- The last turning piece of a small robot arm; users bolt grippers to it.
- Tool side, to ISO 9409-1-50-4-M6: four M6 threads on a 50 mm circle, a Ø31.5 H7 recess, and a Ø6 H7 dowel hole on the same circle.
- Drive side, on the same axis: an output with a Ø35 pilot, 1.5 mm high, six M3 threads on a 29 mm circle and a Ø2.5 dowel standing 4 mm proud. Screws M3 x 12 with Ø5.7 heads, put in from the tool side.
- Around the drive: a fixed Ø76 housing, 0.5 mm from the flange's rear face.
- A loose Ø2.5 pin passes through the flange 28 mm off the axis, to mark zero.
- Loads: 2 kg payload, 140 N push, 19 N m about the axis.
- Tools are changed often, in dry rooms.
- 300 pieces a year.

Both faces must run true to one axis, so this is a turned part: 6061 bar, Ø76 to match the housing, drilled from both faces and anodised.

The M6 threads set the thickness. With 9 mm of thread, room for the tap and the drill's point, a hole goes about 12.5 mm deep; at 14 mm it stays blind, and no chip or long screw reaches the drive.

The output screws sit under the tool's recess. That is 6 mm deep, and their heads sink 2 mm below its floor, which leaves 4.5 mm to clamp. Their circle is large for the recess: the Ø6 counterbores cut into its Ø31.5 wall at six places. About two thirds of the wall is left to centre a tool, and I accept that so the drive keeps its bolt circle.

The Ø2.5 dowel's hole is reamed 0.03 mm over, since the dowel is tight in the drive.

The part in CadQuery (millimetres):

```python
"""Tool flange."""

import math
import cadquery as cq

FIT = 0.04
LEAD = 0.3
SLIP = 0.03                                  # a dowel is tight in one piece, and its hole in the next is reamed so much over
PITCH = {6: 1}
CLEARANCE = {3: 3.4}
WRIST_R = 38
FLANGE_T = 14
TOOL_BOLT_R, TOOL_PILOT_D, TOOL_PILOT_H = 25, 31.5, 6                 # ISO 9409-1-50-4-M6

SEAL_D = 35
BOLT_R = 28
OUT_R = 14.5
DOWEL_D = 2.5
PILOT_H, GRIP = 1.5, 4.5                     # output's pilot in the next link; link under the output screws
OUT_DOWEL_ANGLE = 30
HEAD_Z = PILOT_H + GRIP


def polar(r, angle):
    return r * math.cos(math.radians(angle)), r * math.sin(math.radians(angle))


def slope(height, angle):
    return height * math.tan(math.radians(angle))


def cutter(d, depth, core, core_depth):
    """Blind hole with a chamfered mouth at the origin, running down."""
    r = d / 2
    return (
        cq.Workplane("XZ")
        .polyline([
            (0, 0.1), (r + LEAD + 0.1, 0.1), (r, -LEAD), (r, -depth),
            (core / 2, -depth), (core / 2, -core_depth), (0, -core_depth - slope(core / 2, 31)),
        ])
        .close()
        .revolve(360, (0, 0, 0), (0, 1, 0))
    )


seal_r = (SEAL_D + FIT) / 2
pilot_r = TOOL_PILOT_D / 2
TOOL_FLANGE_PROFILE = [
    (0, PILOT_H), (seal_r, PILOT_H),
    (seal_r, LEAD), (seal_r + LEAD, 0),
    (WRIST_R - 0.4, 0), (WRIST_R, 0.4),
    (WRIST_R, FLANGE_T - 0.8), (WRIST_R - 0.8, FLANGE_T),
    (pilot_r + 0.5, FLANGE_T), (pilot_r, FLANGE_T - 0.5),
    (pilot_r, FLANGE_T - TOOL_PILOT_H), (0, FLANGE_T - TOOL_PILOT_H),
]
piece = cq.Workplane("XZ").polyline(TOOL_FLANGE_PROFILE).close().revolve(360, (0, 0, 0), (0, 1, 0))

# output screws
piece = (
    piece.copyWorkplane(cq.Workplane("XY", origin=(0, 0, FLANGE_T)))
    .polarArray(OUT_R, 0, 360, 6)
    .cboreHole(CLEARANCE[3], 6, FLANGE_T - HEAD_Z)
)

# output dowel
output_dowel = cutter(DOWEL_D + SLIP, 4.5, 2.3, 4.5 + 0.6).rotate((0, 0, 0), (1, 0, 0), 180)
piece = piece.cut(output_dowel.translate((*polar(OUT_R, -OUT_DOWEL_ANGLE), PILOT_H)))

# ISO 9409 tool screws
tool_screw = cutter(6, 9, 6 - PITCH[6], 9 + 2 * PITCH[6])
for angle in range(45, 360, 90):
    piece = piece.cut(tool_screw.translate((*polar(TOOL_BOLT_R, angle), FLANGE_T)))

# ISO 9409 tool dowel
piece = piece.cut(cutter(6, 7, 5.8, 7 + 0.6).translate((TOOL_BOLT_R, 0, FLANGE_T)))

# zero pin
piece = (
    piece.copyWorkplane(cq.Workplane(cq.Plane((0, -BOLT_R, 0), (1, 0, 0), (0, 0, -1))))
    .pushPoints([(0, 0)])
    .cskHole(DOWEL_D, DOWEL_D + 2 * LEAD, 90)
)

result = piece
```
